Design the block that carries a balance's pan bracket and moves only up and down, by less than 0.1 mm each way.

- Datum: middle of the width, back face (y = 0, forward positive), lower flexure face (z = 0).
- Guide flexures, 8 mm wide, lie on faces at z = 0 and z = 55, with M3 screws and 9 mm washers at x = ±22, y = 3.7.
- A vertical pulling strip, 8 mm wide, is screwed to the back face at z = 12 (M3). Its upper end, at z = 45, is screwed to a lever behind; that screw and its 9 mm washer go in from the front.
- Stop pins of 7.86 mm at x = ±19, z = 20 must allow 0.07 mm each way.
- The pan bracket, 35 mm wide, rests at z = 58.5: M4 screws at x = ±7, 3 mm dowels at x = ±13, y = 5.
- A hook screws in below (M4), at x = 0, y = 5.
- Overload: 45 N, 57 mm behind the block's middle.
- Near a magnet; 3,000 a year.

Nearly every feature is a seat that must lie true to the others, so the block is sawn from 6061-T6 aluminium and milled. It is non-magnetic and light.

The body is 55 mm wide and 10 mm thick. A pad 34 mm wide rises 3.5 mm above the upper flexure face and carries the bracket. It fits between the flexures' washers, whose inner edges are 35 mm apart.

The pulling strip's upper screw has to be reached from the front. A window 20 mm wide, from z = 16 to 51, lets screw, washer and key through. Its corners have a 4.5 mm radius for the cutter. The bracket's M4 holes open into it, which leaves 7.5 mm of thread.

The stop holes are 8 mm, 0.07 mm clear round the pins. They also leave the narrowest section: beside the window, 19 mm of width remains. Even if it took the overload's whole moment, 45 x 57 = 2,565 N·mm over 19 x 10² / 6 = 317 mm³ would give only 8 MPa.

The part in OpenSCAD (millimetres):

```openscad
// Moving block, drawn where it stands in the balance: the brief's datum is at x = 0, y = -52.3, z = 17, and forward is -y.

$fn = 96;
eps = 0.01;

DOWEL_D = 3;
BRACKET_DOWEL_X = 13;
STRIP_T = 0.3;
HINGE_REACH = 6;
PULLER_SPAN = 33;
PIVOT_Y = -46;
PIVOT_Z = 56;
SHORT_ARM = 6;
GUIDE_LOW = 17;
GUIDE_HIGH = 72;
GUIDE_FRONT = -50;
PLATE_T = 4;
INNER_X = 22;
GUARD_AT = [19, 37];
GUARD_HOLE = 8;
BLOCK_W = 55;
BLOCK_T = 10;
BLOCK_TOP = 75.5;
BLOCK_PAD = 34;
BLOCK_WINDOW = [20, 33, 68];  // width, sill, lintel
BRACKET_SCREW_X = 7;
STRIP_THREAD = 6;
BLOCK_CORNER = 4.5;
PITCH = [[2.5, 0.45], [3, 0.5], [4, 0.7], [5, 0.8], [8, 1.25]];
NOSE_Y = PIVOT_Y - SHORT_ARM;
BLOCK_BACK = NOSE_Y - STRIP_T;
BLOCK_Y = BLOCK_BACK - BLOCK_T / 2;
PULLER_TOP = PIVOT_Z + HINGE_REACH;

module both(x) {
    for (side = [-1, 1])
        translate([side * x, 0, 0]) children();
}

module looking_down(y, z) {
    translate([0, y, z]) children();
}

module looking_up(y, z) {
    translate([0, y, z]) rotate([180, 0, 0]) children();
}

module hole(size, depth) {
    translate([0, 0, -depth]) cylinder(d = size, h = depth + eps);
}

// A blind tapped hole, drilled three pitches deeper than its thread.
module tapped(size, depth) {
    pitch = lookup(size, PITCH);
    hole(size, depth);
    hole(size - pitch, depth + 3 * pitch);
}

module pad() {
    translate([-BLOCK_PAD / 2, GUIDE_LOW])
        square([BLOCK_PAD, BLOCK_TOP - GUIDE_LOW]);
}

module window() {
    width = BLOCK_WINDOW[0];
    sill = BLOCK_WINDOW[1];
    lintel = BLOCK_WINDOW[2];
    offset(r = BLOCK_CORNER) offset(delta = -BLOCK_CORNER)
        translate([-width / 2, sill])
            square([width, lintel - sill]);
}

module profile() {
    difference() {
        union() {
            translate([-BLOCK_W / 2, GUIDE_LOW])
                square([BLOCK_W, GUIDE_HIGH - GUIDE_LOW]);
            pad();
        }
        window();
        translate([0, PULLER_TOP - PULLER_SPAN]) circle(r = 1.5);
        both(GUARD_AT[0])
            translate([0, GUARD_AT[1]]) circle(d = GUARD_HOLE);
    }
}

difference() {
    translate([0, BLOCK_BACK, 0])
        rotate([90, 0, 0])
            linear_extrude(height = BLOCK_T) profile();

    looking_down(GUIDE_FRONT - HINGE_REACH, GUIDE_HIGH)
        both(INNER_X) tapped(3, STRIP_THREAD);
    looking_up(GUIDE_FRONT - HINGE_REACH, GUIDE_LOW)
        both(INNER_X) tapped(3, STRIP_THREAD);

    looking_down(BLOCK_Y, BLOCK_TOP) {
        both(BRACKET_SCREW_X) hole(4, 14);
        both(BRACKET_DOWEL_X) {
            hole(DOWEL_D, PLATE_T + 1);
            hole(DOWEL_D - 0.2, PLATE_T + 2);
        }
    }

    // M4 weigh-below point
    looking_up(BLOCK_Y, GUIDE_LOW) tapped(4, STRIP_THREAD);
}
```
